Three joints of a desktop robot use the same servo, and each servo must be fixed in a printed nylon housing by its output face. Design the part between them; we need 300 a year.

From the output's axis, x across and y toward the tail: the case is 33.5 wide and reaches from y = -13.75 to 44.75. It has M2.5 threads, 5 deep, at (±13.5, 12) and (±13.5, 41). A Ø26 horn turns on that face. The housing offers M3 inserts at (±26.5, 0) and (±26.5, ±9), level with the servo's face. The two at y = 0 also take the screws of a lid, which lies on your part and has pockets, 1.9 deep, for the heads of the other M3 screws and the servo's screws.

The servo gives up to 7.2 N m, in both directions. It must come out with its mounting when it is replaced.

All fixing points lie in one plane, so a flat plate does it: 2 mm 5052 aluminium, laser-cut and tumbled, with no bending and no threads.

Its outline joins three areas: a bar of 61 x 26 over the housing's inserts, a disc of Ø38 round the horn, and a tongue as wide as the servo that ends with its tail. The Ø28 hole leaves the horn 1 mm all round and still keeps a 2.6 web to the nearest servo screws.

The torque goes out through six M3 screws, four at a radius of 28 and two at 26.5. That makes 7.2 / (4 x 0.028 + 2 x 0.0265) = 44 N each, or 7 MPa on the hole's edge. Clearance holes of 3.4 and 2.9 suit printed housings. Four of the M3 screws hold the plate alone, so it stays put when the lid is off.

The model, in FreeCAD:

```python
"""Large servo plate."""

import FreeCAD as App
import Part
from FreeCAD import Vector

SHEET = 2  # the plate's thickness
CLEAR = {2: 2.4, 2.5: 2.9, 3: 3.4}  # clearance holes
LARGE = {"width": 33.5, "tail": 44.75, "horn_d": 26, "hole_x": 13.5, "hole_ys": (12, 41), "hole_m": 2.5}
SERVO_R = 3
LUG_X = 26.5
LUG_Y = 9
LUG_EDGE = 4


def grid_of(width, height, x=0, y=0):
    return [(x + a * width / 2, y + b * height / 2) for a in (-1, 1) for b in (-1, 1)]


def servo_holes(servo):
    return [(s * servo["hole_x"], y) for y in servo["hole_ys"] for s in (-1, 1)]


def rounded_plate(width, height, radius, y):
    box = Part.makeBox(width, height, SHEET, Vector(-width / 2, y, 0))
    return box.makeFillet(radius, [e for e in box.Edges if e.BoundBox.ZLength > SHEET / 2])


PLATE_SCREWS, LID_SCREWS = grid_of(2 * LUG_X, 2 * LUG_Y), [(-LUG_X, 0), (LUG_X, 0)]
servo = LARGE

lugs = rounded_plate(2 * (LUG_X + LUG_EDGE), 2 * (LUG_Y + LUG_EDGE), LUG_EDGE, -(LUG_Y + LUG_EDGE))
ring = Part.makeCylinder(servo["horn_d"] / 2 + 6, SHEET)
mount = rounded_plate(servo["width"], servo["tail"], SERVO_R, 0)
blank = lugs.multiFuse([ring, mount]).removeSplitter()

cutters = [Part.makeCylinder(servo["horn_d"] / 2 + 1, SHEET)]
for points, d in ((PLATE_SCREWS + LID_SCREWS, CLEAR[3]), (servo_holes(servo), CLEAR[servo["hole_m"]])):
    for x, y in points:
        cutters.append(Part.makeCylinder(d / 2, SHEET, Vector(x, y, 0)))
plate = blank.cut(cutters)

result = plate
Part.show(result)
```
